This part closes the top and right side of a plug-in rectifier and is what the technician pulls it out by, with up to 150 N, bare-handed. From the case's front lower left corner (x right, y back, z up) the outside is 149 x 260 x 168 and slides in a shelf; end plates 1.5 thick close the front and back up to z 166.5, and grips may stand 20 in front. It fixes to the case with M3 screws, whose undercut flat heads are 5.6 wide and 1.3 high, on top at x/y 7.5/26, 7.5/130, 7.5/234, 109.5/8, 48/250 and 114/250, on the right at z 8 with y 26, 130 and 234, and to both end plates at x/z 142.5/158.5; it also locates the chassis at x/y 23.5/80 and steadies two heat sinks, 4 below it, at 49/188.5, 65/166.5 and 133.5/162. Yearly need: 3,000.

The grip decides the shape. The top runs forward as a tongue 77 wide and turns down 17, leaving 15 between lip and front plate for the fingers. If they pull at the lip's lower edge, the bending stress is 150 x 16.25 / (77 x 1.5²/6) = 84 MPa. DC01 steel yields at 140 MPa or more, so 1.5 mm sheet is enough and no separate handle is needed. The lip's lower corners are rounded to 3 mm. A square punched edge can cut bare fingers that pull with 150 N, so the edges of lip and tongue are rounded to 0.5 on both faces. This is done on the flat blank, before folding and plating.

The rest is the same sheet, punched, folded and zinc plated. The right side stops 0.5 above the case's underside, so it cannot drag in the shelf. Flanges 11.5 wide turn in behind the end plates and carry one tapped collar each.

All ten screw holes are countersunk 1.1 deep for flush heads. Three 4.2 holes take pressed-in pins, which locate the chassis and one sink without a screw that must be reached from inside.

The part in FreeCAD (millimetres):

```python
"""Cover."""

import math
import FreeCAD as App
import Part
from FreeCAD import Vector

X, Y, Z = Vector(1, 0, 0), Vector(0, 1, 0), Vector(0, 0, 1)


def flange(corner, inward, leg, width, height):
    """A square bend, by the middle of its outer corner, the way into its parent and the way of its leg."""
    return App.Placement(corner, App.Rotation(inward, leg, inward.cross(leg), "XYZ")), width, height


W, D, H = 149, 260, 168
T = 1.5
BEND_R = 1
RELIEF = 2
INNER_D, INNER_H = D - 2 * T, H - T
SEAM, SEAM_Z, SEAM_H = 11.5, 90, 147  # the cover's flanges behind panel and rear plate
LIP_W, LIP_OUT, LIP_H, LIP_R = 77, 16.5, 17, 3
EDGE_R = 0.5  # bare fingers pull at the lip
CLEAR_M3, SINK_D = 3.4, 5.6
COLLAR_H = 1.3
STANDOFF_D = 4.2
ENDS = ((T, Y), (D - T, -Y))
LIP_FLANGE = flange(Vector(W / 2, -LIP_OUT, H), Y, -Z, LIP_W, LIP_H)
COVER_FLANGES = [
    flange(Vector(W, D / 2, H), -X, -Z, INNER_D, H - 0.5),
    *[flange(Vector(W, y, SEAM_Z), way, -X, SEAM_H, SEAM) for y, way in ENDS]]
SCREW_ROW = (26, D / 2, D - 26)
SIDE_SCREWS = [(y, 8) for y in SCREW_ROW]
TOP_LEFT_SCREWS = [(7.5, y) for y in SCREW_ROW]
TOP_FRONT_SCREW, TOP_SINK_SCREW = (109.5, 8), (133.5, 162)
TOP_REAR_SCREWS = [(48, D - 10), (114, D - 10)]
TOP_SCREWS = [*TOP_LEFT_SCREWS, TOP_FRONT_SCREW, *TOP_REAR_SCREWS]
COVER_PINS = [(23.5, 80), (49, 188.5), (65, 166.5)]  # their shanks locate the chassis and a sink


def relief(middle, reach):
    """A round-ended slot into the parent, beside the flange."""
    r = RELIEF / 2
    a, b = Vector(reach - r, 0, middle - r), Vector(reach - r, 0, middle + r)
    sides = Part.makePolygon([b, Vector(-reach, 0, middle + r), Vector(-reach, 0, middle - r), a])
    end = Part.Arc(a, Vector(reach, 0, middle), b).toShape()
    return Part.Face(Part.Wire(sides.Edges + [end])).extrude(Vector(0, T, 0))


def bend_up(sheet, flanges):
    """Adds flanges, with their reliefs, to the sheet."""
    outer = BEND_R + T
    k = math.sqrt(0.5)
    outer_mid, inner_mid = outer - outer * k, outer - BEND_R * k
    for placement, width, height in flanges:
        corner = Part.makeBox(2 * outer, T, width, Vector(-outer, 0, -width / 2))
        reliefs = [relief(side * (width + RELIEF) / 2, outer + RELIEF) for side in (-1, 1)]
        a, b, c, d, e, f, outer_arc, inner_arc = [
            Vector(x, y, -width / 2) for x, y in (
                (0, height), (0, outer), (outer, 0), (outer, T), (T, outer), (T, height),
                (outer_mid, outer_mid), (inner_mid, inner_mid))]
        profile = Part.Wire([
            Part.makeLine(a, b),
            Part.Arc(b, outer_arc, c).toShape(),
            Part.makeLine(c, d),
            Part.Arc(d, inner_arc, e).toShape(),
            Part.makeLine(e, f),
            Part.makeLine(f, a),
        ])
        bend = Part.Face(profile).extrude(Vector(0, 0, width))
        for shape in (corner, *reliefs, bend):
            shape.Placement = placement
        for tool in (corner, *reliefs):
            sheet = sheet.cut(tool)
        sheet = sheet.fuse(bend).removeSplitter()
    return sheet


def countersunk(sheet, places, way):
    """Countersunk M3 clearance holes through the sheet."""
    for place in places:
        sheet = sheet.cut(Part.makeCylinder(CLEAR_M3 / 2, 2 * T, place, way))
        sheet = sheet.cut(Part.makeCone(SINK_D / 2, 0, SINK_D / 2, place, way))
    return sheet


def collars(sheet, places):
    """Drawn collars, tapped M3, in the sheet."""
    for place, way in places:
        sheet = sheet.fuse(Part.makeCylinder((3 + T) / 2, T + COLLAR_H, place, way))
        sheet = sheet.cut(Part.makeCylinder(1.5, T + COLLAR_H, place, way))
    return sheet


COVER_COLLARS = [(Vector(142.5, y, INNER_H - 8), way) for y, way in ENDS]

lip = Part.makeBox(LIP_W, LIP_OUT + T, T, Vector((W - LIP_W) / 2, -LIP_OUT, INNER_H))
lip = bend_up(lip, [LIP_FLANGE])
bottom = H - LIP_H + 0.01
lip = lip.makeFillet(LIP_R, [e for e in lip.Edges if e.BoundBox.ZMax < bottom and e.Length < 2 * T])
# runs on round the corners, up the ends and along the tongue
lip = lip.makeFillet(EDGE_R, [e for e in lip.Edges if e.BoundBox.ZMax < bottom and e.Length > 2 * T])

cover = Part.makeBox(W, INNER_D, T, Vector(0, T, INNER_H)).fuse(lip)
cover = bend_up(cover, COVER_FLANGES)
cover = cover.makeFillet(LIP_R, [e for e in cover.Edges if e.BoundBox.XMax < 0.01 and e.Length < 2 * T])

cover = countersunk(cover, [Vector(x, y, H) for x, y in [*TOP_SCREWS, TOP_SINK_SCREW]], -Z)
cover = countersunk(cover, [Vector(W, y, z) for y, z in SIDE_SCREWS], -X)
cover = collars(cover, COVER_COLLARS)
for x, y in COVER_PINS:
    cover = cover.cut(Part.makeCylinder(STANDOFF_D / 2, 2 * T, Vector(x, y, H), -Z))

result = cover.removeSplitter()
Part.show(result)
```
